- Houses the two bearings of a conveyor's drive shaft, which has a belt pulley at each end.
- Datum: rear face of the 8 mm side plate it mounts on. The plate has a 60.3 hole and four 6.6 holes on a 70 circle, the same face as a size 80 reducer.
- Bearings: two 6204, 20 x 47 x 14, sealed on both sides and pressed on shaft journals of 20.01. The shaft collar between them is 25 in diameter and 35 long.
- The pulley hubs bear on the inner rings 3 in front of and 60 behind the datum.
- Working belt pull: 700 N at 42 in front, and 700 N up to 111 behind in roughly the opposite direction.
- A carriage passes 51 above the shaft axis.
- Glass dust; 80 a year.

With the belts pulling opposite ways, each bearing takes 700 x (46 + 49 + 58) / 49 = 2.2 kN, a third of a 6204's static rating of 6.6 kN. What matters is that both seats share one axis, so the body is turned from C45 and both seats are ground in one holding.

- A 60 mm spigot, 3 long, centres it in the plate; four M6 threads, 15 deep, match the reducer's pattern.
- The outside is 84: 4 of steel remains outside the threads, and the passing carriage clears by 9.
- Seats are 47 H7 (47.000 to 47.025), drawn at 47.01, and the outer rings slide in them. The belts' pull stands still on these rings, which therefore need no press fit. Seats of 46.98 would press them while the inner rings are pressed on the shaft too, and the two fits together would take about 0.024 from a normal radial clearance of 0.005 to 0.020, so the balls would be squeezed. The shoulders hold the shaft endways to 0.2.
- The inner rings' fit alone takes about 0.8 x 0.015 = 0.012, more than the tightest normal bearings have. The bearings, so far listed as plain 6204, must therefore be ordered with C3 clearance, 0.013 to 0.028, of which 0.001 to 0.016 is left.
- Between the seats the bore narrows to 41 to form shoulders.
- The shoulders are 34.8 apart against the shaft's 35 collar. The 0.2 of float means the collar sets the spacing and the housing cannot squeeze the bearings endways.

CAD program (OpenSCAD, mm):

```openscad
// Cartridge. Two 6204 bearings, behind the same face as a size 80 reducer.

$fn = 192;
eps = 0.01;

SIDES = [-1, 1];

// Size 80 reducer
PILOT = 60;
CIRCLE = 70;
SCREW = 6;

PILOT_H = 3;
CARTRIDGE_D = 84;
CARTRIDGE_L = 63;
BEARING = [20, 47, 14];  // 6204 with C3 clearance
CARTRIDGE_SEAT = BEARING[1] + 0.01;  // H7: the outer rings slide in it
SHAFT_FLOAT = 0.2;
PITCH = 1;  // M6


module on_circle(d) {
    for (i = SIDES, j = SIDES)
        translate([i * d / sqrt(8), j * d / sqrt(8), 0])
            children();
}

module drill(d, depth) {
    translate([0, 0, -eps])
        cylinder(d = d, h = depth + eps);
}

// A blind thread, and its core hole three pitches deeper.
module tap(d, depth, pitch) {
    drill(d, depth);
    drill(d - pitch, depth + 3 * pitch);
}

// Revolves a profile of [diameter, z] about Z.
module turn(profile) {
    rotate_extrude()
        polygon([for (p = profile) [p[0] / 2, p[1]]]);
}


seat = CARTRIDGE_SEAT;
width = BEARING[2];
rear = CARTRIDGE_L - PILOT_H;

difference() {
    turn([
        [seat + 1, -PILOT_H],
        [PILOT - 1, -PILOT_H],
        [PILOT, 0.5 - PILOT_H],
        [PILOT, 0],
        [CARTRIDGE_D - 1, 0],
        [CARTRIDGE_D, 0.5],
        [CARTRIDGE_D, rear - 0.5],
        [CARTRIDGE_D - 1, rear],
        [seat + 1, rear],
        [seat, rear - 0.5],
        [seat, rear - width - SHAFT_FLOAT],
        [41, rear - width - SHAFT_FLOAT],
        [41, width - PILOT_H],
        [seat, width - PILOT_H],
        [seat, 0.5 - PILOT_H]
    ]);
    on_circle(CIRCLE)
        tap(SCREW, 15, PITCH);
}
```
